A strip of padding is wanted at the wrist end of a prosthetic palm, where the hard roof would otherwise touch the back of a child's hand.

Datum is the wrist axis, X forward, Y across from the middle. The roof's underside is 23 mm above that axis at X 0 and falls forward by 14°; across, it is gently crowned in the middle, with a radius of 40 mm on each side of a 10 mm flat, and slopes down by 14° on both sides. Behind X −5 it drops into a thick sill. Its rear edge is an arc: X −12 in the middle, about X −5 at Y ±23, and further forward beyond that.

A 1.5 mm fabric strap already covers the roof, from X 2 forward in the middle, from X 2.6 at Y ±15 and from X 3.6 at Y ±23. The padding carries only light skin pressure. Quantity: 50 a year.

The gap between sill and strap is only 7 mm long, so this is a narrow strip of foam with a flap over the sill, cut from sheet in one piece, shaped warm to the crown, slopes and sill, and glued in.

It is 2 mm thick. That stands 0.5 mm prouder than the strap beside it, so the skin meets foam before the strap's cut edge.

With its flap the strip runs from about X −11.4 to X 1.6 in the middle, just short of the roof's rear edge and of the strap. It stops at Y ±23: further out the roof's rear edge curves forward, and the foam would hang over it and peel. Toward its ends the front edge moves forward to X 2.8, and the rear edge to X −4.2.

The flap is there because the sill's rear edge hangs 2.5 mm below the line of the roof in the middle, measured square to it. Skin that lies along the roof would meet that hard edge 0.5 mm before a 2 mm strip that ended ahead of the sill. The flap puts the same 2 mm of foam under the sill, out to Y ±13, and folds down by 21° where roof and sill meet. Its rear edge lies 0.5 to 1 mm inside the arc, so that it doesn't hang over and peel. Further out the sill hangs only about 1 mm below the roof's line, or less, and the strip beside it stands prouder.

The model, in CadQuery:

```python
"""Collar liner. Pads the collar, behind the strap."""

from math import atan2, copysign, cos, radians, sin, tan
import cadquery as cq

EAR_IN = 34.6
ROOF_Z, ROOF_SLOPE = 23, 14  # the room under the roof, at the wrist
ARCH = [(EAR_IN, -45), (EAR_IN, -6.2, 10), (10, 0, 40), (-10, 0, 40), (-EAR_IN, -6.2, 10), (-EAR_IN, -45)]
PALM_LINER_T = 2
COLLAR_LINER_HALF, COLLAR_LINER_EDGES = 23, [(-4.2, 2.8), (-8.2, 2.2), (-6, 1.6)]  # in the middle the rear edge runs into the flap
SILL_FLAP = [(-5.3, 6), (-6.2, 10), (-7.5, 13), (-9.3, 13), (-10.7, 8), (-11.5, 2)]  # half its outline: along the sill, and across
ROOF = cq.Plane((0, 0, ROOF_Z), xDir=(0, 1, 0), normal=(cos(radians(ROOF_SLOPE)), 0, -sin(radians(ROOF_SLOPE))))
SILL_UNDER = cq.Plane((0, 0, 24.925), xDir=(8, 0, 1), normal=(-1, 0, 8))  # the sill's flat underside, which falls by 1 in 8 to the rear


def corners(path):
    """Each corner of an open path: the point, its radius, the way in and the angle in radians (left is positive)."""
    points = [cq.Vector(*p[:2]) for p in path]
    for a, b, c, p in zip(points, points[1:], points[2:], path[1:]):
        u, v = (b - a).normalized(), (c - b).normalized()
        yield b, p[2] if len(p) == 3 else 0, u, atan2(u.cross(v).z, u.dot(v))


def left_of(way):
    return cq.Vector(-way.y, way.x).normalized()


def folds(path, plane):
    """The bends of a path that lies in a plane: each as its axis, the way from there to its start, its radius and its angle."""
    for b, r, u, angle in corners(path):
        inward = left_of(u) * copysign(1, angle)
        centre = b - u * (r * tan(abs(angle) / 2)) + inward * r
        yield (plane.toWorldCoords(centre), plane.zDir), plane.toWorldCoords(-inward) - plane.origin, r, angle


def ruling(fold, share):
    """The line across a sheet part of the way round a bend: a point, the direction and the inward normal."""
    (centre, direction), outward, r, angle = fold
    outward = outward * cos(angle * share) + direction.cross(outward) * sin(angle * share)
    return centre + outward * r, direction, -outward


def reach_to(line, x):
    """How far along a line across a sheet that X lies."""
    point, direction, _ = line
    return (x - point.x) / direction.x


def sheet(first, bends, last, edges, thickness):
    """A bent sheet whose edges pass the given X at its first line, at both ends of each bend and at its last line."""
    def section(line, span):
        point, direction, inward = line
        a, b = [point + direction * reach for reach in span]
        return cq.Wire.makePolygon([a, b, b + inward * thickness, a + inward * thickness], close=True)

    lines = [first, *[ruling(fold, end) for fold in bends for end in (0, 1)], last]
    spans = [[reach_to(line, x) for x in edge] for line, edge in zip(lines, edges)]
    piece = cq.Workplane()
    for k in range(len(lines) - 1):
        if k % 2 == 0:
            part = cq.Solid.makeLoft([section(lines[j], spans[j]) for j in (k, k + 1)], True)
        else:
            part = cq.Solid.makeLoft([section(ruling(bends[k // 2], j / 6), [a + (b - a) * j / 6 for a, b in zip(spans[k], spans[k + 1])]) for j in range(7)])
        piece = piece.union(cq.Workplane(obj=part))
    return piece


def collar_liner_sheet():
    bends = list(folds(ARCH, ROOF))[1:-1]
    ends = []
    for (point, direction, normal), side in ((ruling(bends[0], 0), 1), (ruling(bends[-1], 1), -1)):
        outward = normal.cross(direction)
        ends.append((point + outward * ((side * COLLAR_LINER_HALF - point.y) / outward.y), direction, normal))
    return ends[0], bends, ends[1], COLLAR_LINER_EDGES + COLLAR_LINER_EDGES[::-1], PALM_LINER_T


def sill_flap():
    """Pads the sill's hard rear edge. It is drawn 1 mm up into the sill, and trimmed there together with the strip."""
    plan = SILL_FLAP + [(x, -y) for x, y in SILL_FLAP[::-1]]
    return cq.Workplane(SILL_UNDER).workplane(offset=1).polyline(plan).close().extrude(-(1 + PALM_LINER_T))


sill = cq.Workplane(SILL_UNDER).rect(100, 100).extrude(20)

result = sheet(*collar_liner_sheet()).union(sill_flap()).cut(sill)
```
